On top of an upright air tank, a vibrating twin-cylinder pump stands on four rubber mounts, and this part carries the two on the right. They are 28 mm across with M6 studs pointing down, 126 mm to the right of the tank's axis and 91 mm apart front to back, with their midpoint 21 mm behind the axis and their undersides on one level plane. The tank's steel dome has a 275 mm outside radius centred on the axis 284 mm below that plane, and rounds off at 56 mm radius towards its 315 mm rim. Allow 300 N downwards for kerb bumps, in a damp garage; the yearly need is 30,000.

The mounts need a level shelf above a dome that falls away in two directions. One piece of 3 mm S235 does this: a shelf 120 mm long with two 7 mm holes for the studs, an upright web along its inner edge, and two tabs that turn outwards onto the dome.

The web is deeper towards the rear, where the dome lies lower. The tabs are bent by 61° and 66° to follow the slope at their two places. A notch separates their bends.

The load acts 19.5 mm from the web's middle. Across the 99 mm of web above the tabs, 300 N gives about 39 MPa, so stiffness and weldability set the thickness.

The part is blanked and bent with 3 mm inside radii, welded on and powder-coated. Flat tabs on a round dome gape up to 4 mm at their corners, so the weld goes where they lie close.

CAD program (CadQuery, mm):

```python
"""Right bracket.

The origin lies midway between the two mount holes, on the shelf's underside: 126 mm to the right of the tank's axis,
21 mm behind it and 3 mm below the mounts' plane. x points right, y to the rear and z up.
"""

import cadquery as cq

STRIP_T = 3  # brackets: thickness and inside bend radius
MOUNT_Y = 45.5


def fold(plate, a, b, angle):
    """Bends a flat plate, whose root lies on the x axis, down from the edge between a and b."""
    a, b = cq.Vector(a), cq.Vector(b)
    bend = (
        cq.Workplane("XZ")
        .moveTo(0, STRIP_T / 2)
        .rect((a - b).Length, STRIP_T)
        .revolve(angle, (0, -STRIP_T), (-1, -STRIP_T))
    )
    flange = bend.union(plate.rotate((0, 0, -STRIP_T), (-1, 0, -STRIP_T), angle))
    edge = cq.Location(cq.Plane((a + b) * 0.5, a - b, (0, 0, 1)))
    return cq.Workplane(obj=flange.val().moved(edge))


def tab(a, b, angle, depth):
    width = (cq.Vector(a) - cq.Vector(b)).Length
    plate = (
        cq.Workplane("XY")
        .box(width, depth, STRIP_T, centered=(True, False, False))
        .edges("|Z and >Y")
        .fillet(4)
    )
    return fold(plate, a, b, angle)


MOUNT_HOLES = [(0, MOUNT_Y), (0, -MOUNT_Y)]

# A shelf for two mounts, and a web with two tabs that lie on the dome.
shelf = (
    cq.Workplane("XY")
    .box(31, 120, STRIP_T, centered=(False, True, False))
    .translate((-15, 0, 0))
    .edges("|Z and >X")
    .fillet(4)
    .faces(">Z")
    .workplane(origin=(0, 0, 0))
    .pushPoints(MOUNT_HOLES)
    .hole(7)
)

web = (
    cq.Workplane("XY")
    .polyline([
        (-60, 0), (60, 0), (60, 4), (58, 31.5), (9, 17.5),
        (4, 7), (-5, 7), (-10, 19), (-60, 21.5),
    ])
    .close()
    .extrude(STRIP_T)
    .edges("|Z")
    .edges(cq.selectors.BoxSelector((-6, 6, -1), (5, 8, STRIP_T + 1)))
    .fillet(4)
    .union(tab((58, 31.5), (9, 17.5), 61, 20))
    .union(tab((-10, 19), (-60, 21.5), 66, 20))
)

result = shelf.union(fold(web, (-15, 60), (-15, -60), 90))
```
